In a battery box for 18650 cells, this contact joins one end of a cell to a circuit board on the far side of a plastic partition. Datum: board's top face, midway between the contact's two holes; y toward the cell, z up, in mm.

- Board 1.0 thick, holes 1.3 across and 5 apart, edge at y 1.6.
- Partition 1.2 thick, its cell face at y 3.1 with 1 degree of draft, top at z 6.5. The box floor is at z -5, the lid at z 14.6.
- Ribs beside the cell's end leave 8.4 of width.
- Cell axis at z 5. The end face lies at y 5.6 to 6.3, as cells vary in length; it is flat, or a button 6.6 across.
- Cells are pushed in from above by pupils.
- Current 4 A steady, 5 A for a moment.

Two go into each product, 60,000 a year.

One strip has to be conductor, spring and solder joint, which suits phosphor bronze, stamped from 0.25 mm sheet and nickel-plated. At 8 mm wide it fills the space between the ribs with 0.2 mm on each side.

Two 1 mm tails go through the board. From there the strip rises, passes over the partition in a hoop of 1.5 mm inner radius, and lies down the partition's cell face. Near the floor it folds back up into a leaf about 9 mm long. The long leaf and the plate behind it share the bending. The inner radius of the fold is 0.5 mm, twice the thickness.

The leaf's crest sits at the cell's axis, so it meets a button as well as a flat end. Above it, a 2.6 mm tip leans back and guides the cell in.

The shape is the one under load from a 65 mm cell; the fold is formed wider, so that the leaf presses. The longest cells bring it near its elastic limit, which needs a test. About 33 mm of 2 mm² strip has 2 milliohms, 0.05 W at 5 A.

The model, in OpenSCAD:

```openscad
// Cell contact. It stands on the protection board, in which its two tails are soldered; the cell lies toward +y.

$fn = 96;
eps = 0.01;

DRAFT = 1;
SLOPE = tan(DRAFT);
BOX_L = 92;
BOX_H = 16;
BOX_WALL = 1.5;
CELL_D = 18.4;
CELL_L = 65;
CELL_X = -9;
CELL_BED = 2.3;
CELL_Z = CELL_BED + CELL_D / 2;
BACK_X = BOX_L / 2 - BOX_WALL - SLOPE * (BOX_H - CELL_Z) + CELL_X;
CONTACT_GAP = BACK_X - CELL_L / 2;
CONTACT_T = 0.25;
CONTACT_W = 8;
CONTACT_R = 0.5;
CONTACT_TOP = 13;
FOLD_Z = 2.6;
LEAF_TILT = 9;
LEAF_TIP = 2.6;
LEAF_LEAD_IN = 40;
HOOP_R = 1.5;
TAIL_W = 1;
TAIL_PITCH = 5;
PROTECTOR_Z = 5.5;
THIN_BOARD_T = 1;
THIN_PIN_L = 1.8;
PROTECTOR_TOP = PROTECTOR_Z + THIN_BOARD_T;


function polar(radius, degrees) = radius * [cos(degrees), sin(degrees)];

function reverse(points) = [for (i = [len(points) - 1 : -1 : 0]) points[i]];

// One side of a bent strip, from its first bend to its end; side is the distance to the left of the middle line.
function strip_side(run, side, start, heading, i = 0) =
    let (
        length = run[i][0],
        turn = run[i][1],
        here = start + polar(length, heading)
    )
    i == len(run) - 1 ? [here + polar(side, heading + 90)] :
    let (
        square = 90 * sign(turn),
        middle = run[i][2] + CONTACT_T / 2,
        centre = here + polar(middle, heading + square),
        steps = ceil($fn * abs(turn) / 360)
    )
    concat(
        [for (k = [0 : steps])
            centre + polar(middle - sign(turn) * side, heading - square + turn * k / steps)],
        strip_side(run, side, centre + polar(middle, heading + turn - square), heading + turn, i + 1)
    );

// The edge of a bent contact strip. Each leg of the run is a straight length, then the angle and inner radius of the next bend.
module strip_section(start, heading, run) {
    t = CONTACT_T / 2;
    polygon(concat(
        [start + polar(t, heading + 90)],
        strip_side(run, t, start, heading),
        reverse(strip_side(run, -t, start, heading)),
        [start + polar(t, heading - 90)]
    ));
}

// A plate that lies on a drafted face of the box, folded up into a leaf whose crest presses on the cell's button or flat cap.
// The tip leads the cell in, and ends the leaf's travel.
fold = SLOPE * (CELL_Z - FOLD_Z) + 2 * (CONTACT_R + CONTACT_T);
leaf = (CONTACT_GAP - fold) / sin(LEAF_TILT - DRAFT);
leaf_run = [
    [CONTACT_TOP - FOLD_Z, 180 - LEAF_TILT, CONTACT_R],
    [leaf, LEAF_TILT + LEAF_LEAD_IN, CONTACT_R],
    [LEAF_TIP, 0, 0]
];

// From the protection board up, over the partition, and on as a leaf.
contact_run = concat([[CONTACT_TOP - PROTECTOR_TOP, DRAFT - 180, HOOP_R]], leaf_run);


module contact() {
    rotate([90, 0, 90])
        linear_extrude(height = CONTACT_W, center = true)
            strip_section([0, 0], 90, contact_run);
    for (x = [-TAIL_PITCH / 2, TAIL_PITCH / 2])
        translate([x - TAIL_W / 2, -CONTACT_T / 2, -THIN_PIN_L])
            cube([TAIL_W, CONTACT_T, THIN_PIN_L + eps]);
}

contact();
```
